A small acid bath hangs in a wet bench on two cross beams, one in front and one behind. Design the bar that runs along the outside of the bath's front wall, under its rim, and rests on the beam; another does the same at the rear. It also keeps the top of that wall straight against the liquid.

From the wall's outer face, the front beam starts 2 mm away and the rear beam 12 mm away, because a switch head on the rear wall must pass as the bath is lowered. Each beam is 20 mm wide. From the floor, the beams' tops are at 847 mm and the rim's underside is at 872. The bath is 334 mm wide, of 10 mm polypropylene; 6 mm beyond its left end stands a fixed ledge.

Full, with its pump, the bath weighs about 500 N, so each bar carries about 250 N. The liquid, 258 mm deep, pushes the top of the wall outward with about 35 N. HF and HCl may drip on the bar. 40 a year.

The rear beam sets the width. To cross the 12 mm gap and cover the whole 20 mm beam the bar must be 32 mm wide. In front 22 mm would do, but one size for both places means one part to cut, and there it merely overhangs the beam by 10 mm.

The height is 25 mm, the distance from beam to rim, so the rim sits directly on the bar. The weight hangs on the wall, though, beside the beam: at the rear it is 5 + 12 + 10 = 27 mm from the wall's middle to the beam's, and 250 N x 27 mm = 6.8 N·m tips the bar toward the wall. Its top presses against the wall, and the weld along its lower edge, whose middle lies 2 mm up, holds it with 6800 / 23 = 300 N, or 0.9 N per mm of length, and the wall bends with 6800 / (334 x 10² / 6) = 1.2 MPa; both are low. The bar lies on the beam for its full length: 250 N / (344 x 20 mm) = 0.04 MPa on average. The tipping shifts the load toward the beam's inner edge, but even on 5 mm of its width that would be 0.15 MPa, so creep is no concern.

It is 344 mm long, 5 mm more than the bath at each end, which leaves 1 mm to the ledge.

Sideways it works as a beam against the liquid: 35 N x 334 / 8 = 1.5 N·m, and 1500 / (25 x 32² / 6) = 0.35 MPa.

Polypropylene takes the acid and welds to both wall and rim. The bar is routed from 25 mm sheet as a block without holes. Its lower edge on the wall's side has a 4 mm chamfer at 45°, in which the weld is laid and scraped flush. Under a square edge there would be no room for it: in front the beam starts 2 mm from the wall, and a 4 mm fillet would stand 2 mm onto it and hold the bar up. At the rear the same bar is turned round, so that its chamfer faces the wall there too.

The part in CadQuery (millimetres):

```python
"""Right girth, along x; the origin is the middle of its underside, which lies on the beam, 847 mm above the floor."""

import cadquery as cq

RIGHT_OPENING = (66, 400, 387, 870)  # u0, u1, v0, v1
GIRTH_W = 32
GIRTH_H = 25
WELD = 4  # chamfer that takes the weld to the wall, scraped flush to clear the beam

# Bars under the flange: they keep the front and rear walls straight, and the bath hangs by them.
u0, u1 = RIGHT_OPENING[:2]
w = u1 - u0 + 2 * 5  # of the flange
t = GIRTH_H

# The front bar has the wall at +y; the rear one is turned round.
result = cq.Workplane("XY").rect(w, GIRTH_W).extrude(t).faces("<Z").edges(">Y").chamfer(WELD)
```
